Needed 3,000 times a year, this rear end of a 38 mm motor holds the brushes and the rear bearing; positions run back from the face that meets the tube (34 mm bore, 1.5 mm pin at 270°, 0.9 mm ahead). It takes a 24.9 mm wiring ring ending at 18 mm, with solder tails 0.7 mm behind; a 19 x 6 mm bearing from 21 mm, with a circlip behind; and at 11 mm, at 45, 135, 225 and 315°, four 9.9 mm brush holders with 13 mm rims seated at radius 15 mm and keys 12.8 x 2.1 mm along the shaft. An encoder seats at 30 mm (M2, radius 14.8 mm, 120 and 300°), two M2.5 tie screws pass at radius 14.7 mm (0, 180°) with heads sunk below it, a 36.8 mm cover starts at 22.2 mm (M2 at 25 mm; 30, 150, 270°), and a 6.5 mm grommet at 11 mm and an M2.5 earth stud at 4.5 mm sit on top.

Holes enter this part from both ends and from eight directions round its side. A die would need slides for most of them, so I turn it from 6061-T6 bar and mill the cross bores.

A 33.97 mm spigot, 2.5 mm long, centres it in the tube. The 25 mm bore steps to 23.6 mm at 18 mm, which stops the wiring ring and leaves 1.5 mm for its solder tails. A lip with a 15 mm bore then separates ring and bearing, and the bearing seats on it from behind. The circlip groove starts at 27 mm.

Each brush gets a 13.5 mm well with a flat floor at radius 15 mm, a 10 mm hole and a 2.2 mm keyway along the shaft, so the holder can't turn when its cap is tightened. Counterbores 3 mm deep sink the 2.5 mm tie-screw heads below the encoder's seat. The rear 8 mm is stepped to 36.6 mm, 0.1 mm a side inside the cover.

CAD program (CadQuery, mm):

```python
"""Brush bracket."""

from math import cos, radians, sin, tan
import cadquery as cq

FRAME_D = 38
TOP = 90
EDGE = 0.3
LEAD_IN = 0.4
SPIGOT_PLAY = 0.03
PIN_D = 1.5
SPIGOT_L = 2.5
TUBE_AT, TUBE_L = 10.5, 60
TUBE_BORE = 34
CLOCK_ANGLE = 270
CLOCK_IN = 0.9
POLE_ANGLES = (45, 135, 225, 315)
TIE_ANGLES = (0, 180)
TIE_R = 14.7
TIE_HOLE = 2.7
TIE_HEAD_HOLE = 5
TIE_HEAD_DEPTH = 3
BEARING_D = 19
BEARING_W = 6
REAR_BEARING_AT = 91.5
BORE_GROOVE_D = 20
BORE_GROOVE_W = 1.1
REAR_GROOVE_AT = REAR_BEARING_AT + BEARING_W
BRACKET_AT, BRACKET_L = TUBE_AT + TUBE_L, 22
BRUSH_AT = BRACKET_AT + BRACKET_L / 2
BRACKET_BORE, LEDGE_AT, LEDGE_BORE, BRACKET_WALL_AT, REAR_LIP_BORE = 25, 88.5, 23.6, 90, 15
STEP_D, STEP_L = 36.6, 8
CAP_WELL_D, CAP_WELL_R = 13.5, 15
BUSH_HOLE = 6.5
EARTH_AT = 75
CAP_H = 7
HOLDER_HOLE = 10
HOLDER_R = 11.5
KEYWAY_W = 2.2
KEYWAY_SPAN = 13.2
GUIDE_R = 9
COVER_SCREW_AT = 95.5
COVER_SCREW_ANGLES = (30, 150, 270)
BASE_SCREW_ANGLES = (120, 300)
BASE_SCREW_R = 14.8
M2_SHORT = (2, 0.4, 4.8, 5.8)
M25_THROUGH = (2.5, 0.45, 7.5, 8.5)


def polar(r, angle):
    return r * cos(radians(angle)), r * sin(radians(angle))


def radial(angle, r=0, z=0):
    """A plane whose z points away from the shaft at that angle, and whose x runs along the shaft."""
    return cq.Plane(origin=(*polar(r, angle), z), xDir=(0, 0, 1), normal=(*polar(1, angle), 0))


def section(*corners):
    """Half of a turned section, from (radius, z) corners."""
    return cq.Workplane("XZ").polyline(corners).close()


def tap_form(d, pitch, thread, drill):
    """A tapped hole that goes down from z = 0, with its drill's point."""
    core = (d - pitch) / 2
    return section(
        (0, 0), (d / 2, 0), (d / 2, -thread), (core, -thread), (core, -drill), (0, -drill - core / tan(radians(59)))
    ).revolve(360, (0, 0, 0), (0, 1, 0))


spigot, seat, end = (TUBE_BORE - SPIGOT_PLAY) / 2, BEARING_D / 2, BRACKET_L + STEP_L
ledge, wall, floor, groove, brush = (at - BRACKET_AT for at in (LEDGE_AT, BRACKET_WALL_AT, REAR_BEARING_AT, REAR_GROOVE_AT, BRUSH_AT))
bracket = section(
    (BRACKET_BORE / 2 + EDGE, -SPIGOT_L), (spigot - LEAD_IN, -SPIGOT_L), (spigot, LEAD_IN - SPIGOT_L), (spigot, 0), (FRAME_D / 2, 0),
    (FRAME_D / 2, BRACKET_L), (STEP_D / 2, BRACKET_L), (STEP_D / 2, end - LEAD_IN), (STEP_D / 2 - LEAD_IN, end),
    (seat + EDGE, end), (seat, end - EDGE), (seat, floor), (REAR_LIP_BORE / 2, floor), (REAR_LIP_BORE / 2, wall), (LEDGE_BORE / 2, wall), (LEDGE_BORE / 2, ledge),
    (BRACKET_BORE / 2, ledge), (BRACKET_BORE / 2, EDGE - SPIGOT_L),
).revolve(360, (0, 0, 0), (0, 1, 0))
bracket = bracket.cut(cq.Workplane("XY", origin=(0, 0, groove)).circle(BORE_GROOVE_D / 2).extrude(BORE_GROOVE_W))

for angle in POLE_ANGLES:
    well = radial(angle, CAP_WELL_R, brush)
    bracket = (
        bracket
        .cut(cq.Workplane(well).circle(CAP_WELL_D / 2).extrude(CAP_H))
        .cut(cq.Workplane(well).circle(HOLDER_HOLE / 2).extrude(GUIDE_R - CAP_WELL_R))
        .cut(cq.Workplane(well).slot2D(KEYWAY_SPAN, KEYWAY_W).extrude(HOLDER_R - CAP_WELL_R))
    )

bracket = bracket.cut(cq.Workplane(radial(TOP, FRAME_D / 2, brush)).circle(BUSH_HOLE / 2).extrude(GUIDE_R - FRAME_D / 2))
earth = radial(TOP, FRAME_D / 2, EARTH_AT - BRACKET_AT)
bracket = bracket.cut(cq.Workplane(obj=tap_form(*M25_THROUGH).val().moved(earth.location)))
for angle in COVER_SCREW_ANGLES:
    screw = radial(angle, STEP_D / 2, COVER_SCREW_AT - BRACKET_AT)
    bracket = bracket.cut(cq.Workplane(obj=tap_form(*M2_SHORT).val().moved(screw.location)))

bracket = (
    bracket.copyWorkplane(cq.Workplane("XY", origin=(0, 0, end)))
    .pushPoints([polar(TIE_R, angle) for angle in TIE_ANGLES])
    .cboreHole(TIE_HOLE, TIE_HEAD_HOLE, TIE_HEAD_DEPTH)
)
bracket = bracket.cut(cq.Workplane(radial(CLOCK_ANGLE, 0, -CLOCK_IN)).circle(PIN_D / 2).extrude(FRAME_D / 2))
for angle in BASE_SCREW_ANGLES:
    bracket = bracket.cut(tap_form(*M2_SHORT).translate((*polar(BASE_SCREW_R, angle), end)))

result = bracket
```
